A clamping head hangs on the rear of a welded steel bridge, and this part is the seat between them. The datum is a point 2 mm above the middle of the head's back plate. The bridge's beam offers a flat 4 mm steel wall only from 52 mm below to 45 mm above that point. The back plate is 100 x 200 mm, with M8 threads at 21 mm to each side and 75 mm up and down. Screws come from the bridge's side. Two 6 mm dowels stand in it, 62 mm above and below the datum. The head clamps with 980 N, 138 mm out from its back. During fitting it is moved until its spindle is true to a nest, and then stays there. The bridge warps by a millimetre or so when it is welded. Yearly quantity: 60.

The seat must be true after the bridge has been welded, so it is weldable S235, laser-cut 15 mm thick, and faced to 12 mm afterwards.

It measures 86 x 196 mm, taller than the beam. All four screws and both dowels then lie above or below the beam, where a key reaches them. The overhanging ends bend: 980 × 138/150 = 900 N on a pair of screws, 30 mm above the beam, gives 900 × 30/(86 × 12²/6) = 13 MPa.

The screw holes are upright slots, 11 x 24 mm, so the head can move 8 mm up and 1.5 mm to each side; down it cannot go, as the plate on its top already touches the pad's upper edge. The spindle stands upright, so height does not centre it on the nest, and sideways the bridge may be out by a millimetre or so; slots of the usual 9 mm would give only half a millimetre there. The 13 mm screw heads alone would bear on only 1 mm at each side of the slot and sink into the S235 when tightened, so they get washers 23 mm across and 4 mm thick, with M8 x 30 screws: 30 - 12 - 4 = 14 mm of thread in the 15 mm back plate. Once the spindle is true, the dowel holes are reamed at 62 mm above and below the middle. In the pad they are 6.02 mm, so the head comes off with its dowels and returns to the same place.

The model, in build123d:

```python
"""Head pad."""

from functools import cache
from build123d import *

CLEAR = {3: 3.4, 4: 4.5, 5: 5.5, 6: 6.6, 8: 9, 10: 11, 12: 13.5}
DOWELS = {6: (5.98, 6.02), 8: (7.98, 8.02)}  # reamed holes for an ISO 2338 pin: where it is pressed in, and where it slides


def grid(a, b, x=0, y=0):
    """The corners of a rectangle a by b about (x, y)."""
    return [(x + i * a / 2, y + j * b / 2) for i in (-1, 1) for j in (-1, 1)]


HEAD_PAD = (86, 196, 12)
HEAD_PAD_HOLES = grid(42, 150)
HEAD_PAD_SLOT = 24
HEAD_DOWELS = [(0, -62), (0, 62)]  # reamed once the spindle is centred on a nest
WAYS = {"+z": ((1, 0, 0), (0, 0, 1)), "-z": ((1, 0, 0), (0, 0, -1)), "+x": ((0, 1, 0), (1, 0, 0)), "-x": ((0, -1, 0), (-1, 0, 0)), "+y": ((-1, 0, 0), (0, 1, 0)), "-y": ((1, 0, 0), (0, -1, 0))}
CUT = Mode.SUBTRACT
HANGING = (Align.CENTER, Align.CENTER, Align.MAX)


def at(way, level, point=(0, 0)):
    """A place on the face that looks that way at that level; point gives the other two coordinates, in the order x, y, z."""
    k = "xyz".index(way[1])
    return Location(Plane((*point[:k], level, *point[k:]), *WAYS[way]))


def on(way, level, points=((0, 0),)):
    return [at(way, level, point) for point in points]


def holes(places, d, depth):
    with Locations(*places):
        Cylinder(d / 2, depth, align=HANGING, mode=CUT)


@cache
def make_head_pad():
    with BuildPart() as pad:
        with BuildSketch():
            RectangleRounded(*HEAD_PAD[:2], 2)
            with Locations(*HEAD_PAD_HOLES):
                SlotOverall(HEAD_PAD_SLOT, CLEAR[8] + 2, rotation=90, mode=CUT)  # wide, to centre the spindle sideways; washers 23 x 4 bridge it
        extrude(amount=HEAD_PAD[2])
        holes(on("+z", HEAD_PAD[2], HEAD_DOWELS), DOWELS[6][1], HEAD_PAD[2])
    return pad.part


result = make_head_pad()
```
